- Keeps a wall off the propeller when a 60 g toy quadcopter drifts into it. One at each outer corner, 400,000 a year.
- Datum: rotor axis; angles from the arm's outward direction, z up from the ground.
- Seat: flat pod top at z 23.5. Two Ø1.95 sockets, 4 mm deep, at radius 6.2 and ±34.5°. A 1.1 mm pilot hole at radius 6.6 and 0°, for a 1.4 x 4 self-tapping screw with a 2.7 mm head.
- A ribbed tower fills radius 4.5 at the seat and rises to z 30.
- Blades: tip radius 42, tips no lower than z 42; nearer the hub they come down to z 37.
- Load: about 2 N, horizontal, anywhere on the outer edge.
- Every gram costs flight time.
- Sold as a spare, so a user swaps it with a small screwdriver.

A light bump needs reach more than strength, so I use an arc on two thin spokes. ABS is strong enough at this weight; how far the spokes bend sets their size.

The rim is 1.9 x 2.1 mm at radius 46. Its inner face stands 3 mm outside the blade tips, and its top is about 4 mm below them. The spokes leave the pod flat and sweep up to z 37.2, well under the blades.

A horizontal push at the rim bends each spoke most at the pod, 12.2 mm lower. There it is 2.0 mm wide and 3.0 mm deep. If one spoke takes all 2 N in line with it, the stress is 2 x 12.2 / 3.0 = 8 MPa. Toward the rim the spokes get thinner, down to 2.4 mm measured upright.

Slimmer spokes, 1.6 mm wide and 2.4 mm deep at the pod, would fail under that push. With ABS at 2,300 MPa, the rim would at first move 2.2 mm in and 4.5 mm up. The rise lengthens the lever, so the rim would end about 4 mm in and 6 mm up: level with the blade tips and past the 3 mm gap, where it strikes them. The spokes I use are 2.4 times as stiff: the rim moves about 1.1 mm in and 2.1 mm up, and stays below the blades. The stress is then 2 x 14.3 / 3.0 = 10 MPa, which ABS bears at about 40 MPa. This costs 0.17 g on each guard.

A curved bridge 2.8 mm wide joins the roots outside the tower. Two 1.8 mm pegs take the side load, and one screw holds the guard down. The mould parts along the dish in which the spokes lie, so it needs no slides.

CAD program (CadQuery, mm):

```python
"""Guard. A fifth of a hoop on two swept-up spokes. Rotor axis on z, ground at z = 0, x along the arm's outward direction."""

import math
import cadquery as cq

WALL = 1.0
POD_TOP = 23.5
GUARD_R, GUARD_SPAN, GUARD_BAR, GUARD_RIM = 46, 69, 2.0, (1.9, 2.1)  # slimmer bars let a push drive the rim into the blades
GUARD_ROOT_DEPTH = 3.0  # a spoke deepens toward the pod, where a push on the rim bends it most
GUARD_SPOKE = [(9, POD_TOP + GUARD_ROOT_DEPTH / 2), (17, 25.2), (26, 26.4), (37, 30.7), (46, 37.2)]
GUARD_BRIDGE = 2.8
GUARD_PEG_R, GUARD_PEG_D, GUARD_PEG_LENGTH, GUARD_SCREW_AT = 6.2, 1.8, 3.8, 6.6
HUB_TOP = 44
SCREW_HEAD_D = 2.7
CLEAR_D = 1.7


def tan(degrees):
    return math.tan(math.radians(degrees))


def polar(radius, degrees):
    return radius * math.cos(math.radians(degrees)), radius * math.sin(math.radians(degrees))


def post(diameter, start, end, draft=0.75):
    """A round boss on z that has the diameter at its free end, start, and grows by the draft toward its root, end."""
    return (
        cq.Workplane("XZ")
        .polyline([(0, start), (diameter / 2, start), (diameter / 2 + abs(end - start) * tan(draft), end), (0, end)])
        .close()
        .revolve(360, (0, 0, 0), (0, 1, 0))
    )


GUARD_PEGS = [polar(GUARD_PEG_R, way * GUARD_SPAN / 2) for way in (1, -1)]

half, (tip_r, tip_z) = GUARD_BAR / 2, GUARD_SPOKE[-1]
hub, root_r = GUARD_PEG_R, GUARD_SPOKE[0][0]
depths = [(GUARD_ROOT_DEPTH + (GUARD_BAR - GUARD_ROOT_DEPTH) * ((r - root_r) / (tip_r - root_r)) ** 2) * (1 + 0.2 * ((r - root_r) / (tip_r - root_r)) ** 2) for r, _ in GUARD_SPOKE]

# The dish that the spokes lie in, and the rim
top, bottom = [[(r, z + way * depth / 2) for (r, z), depth in zip(GUARD_SPOKE, depths)] for way in (1, -1)]
dish = (
    cq.Workplane("XZ")
    .moveTo(3, bottom[0][1])
    .lineTo(*bottom[0])
    .spline(bottom[1:], tangents=[(1, 0), (1, 0.9)], includeCurrent=True)
    .lineTo(tip_r + 2, bottom[-1][1])
    .lineTo(tip_r + 2, top[-1][1])
    .lineTo(*top[-1])
    .spline(top[-2::-1], tangents=[(-1, -0.9), (-1, 0)], includeCurrent=True)
    .lineTo(3, top[0][1])
    .close()
    .revolve(360, (0, 0, 0), (0, 1, 0))
)

inner, outer = hub - GUARD_BRIDGE / 2, hub + GUARD_BRIDGE / 2
screw_pad_r = SCREW_HEAD_D / 2 + 0.45
plan = (
    cq.Workplane("XY")
    .moveTo(*polar(inner, -GUARD_SPAN / 2))
    .threePointArc((inner, 0), polar(inner, GUARD_SPAN / 2))
    .lineTo(*polar(outer, GUARD_SPAN / 2))
    .threePointArc((outer, 0), polar(outer, -GUARD_SPAN / 2))
    .close()
    .extrude(HUB_TOP)
    .pushPoints(GUARD_PEGS)
    .circle(GUARD_PEG_D / 2 + 0.7)
    .extrude(HUB_TOP)
    .moveTo(GUARD_SCREW_AT, -screw_pad_r)
    .threePointArc((GUARD_SCREW_AT + screw_pad_r, 0), (GUARD_SCREW_AT, screw_pad_r))
    .close()
    .extrude(HUB_TOP)
)
spoke = (
    cq.Workplane("XY")
    .box(GUARD_R - 0.3 - hub, GUARD_BAR, HUB_TOP, centered=(False, True, False))  # ends below the rim's top
    .translate((hub, 0, 0))
)
for way in (1, -1):
    plan = plan.union(spoke.rotate((0, 0, 0), (0, 0, 1), way * GUARD_SPAN / 2))
screw_hole = cq.Workplane("XY").moveTo(GUARD_SCREW_AT, 0).circle(CLEAR_D / 2).extrude(HUB_TOP)
guard = dish.intersect(plan.cut(screw_hole))

span = GUARD_SPAN + 2 * math.degrees((half + 0.1) / GUARD_R)
rim = cq.Sketch().push([(tip_r, tip_z)]).rect(*GUARD_RIM).reset().vertices().fillet(0.45)
guard = guard.union(
    cq.Workplane("XZ")
    .placeSketch(rim)
    .revolve(span, (0, 0, 0), (0, 1, 0))
    .rotate((0, 0, 0), (0, 0, 1), -span / 2)
)

# Seat of the screw's head, and pegs
guard = guard.cut(post(SCREW_HEAD_D + 1, POD_TOP + WALL, POD_TOP + GUARD_ROOT_DEPTH + 1, 3).translate((GUARD_SCREW_AT, 0, 0)))
pegs = (
    cq.Workplane("XY", origin=(0, 0, POD_TOP + 0.5))
    .pushPoints(GUARD_PEGS)
    .circle(GUARD_PEG_D / 2)
    .extrude(-(GUARD_PEG_LENGTH + 0.5))
    .faces("<Z")
    .edges()
    .chamfer(0.3)
)
guard = guard.union(pegs)

result = guard
```
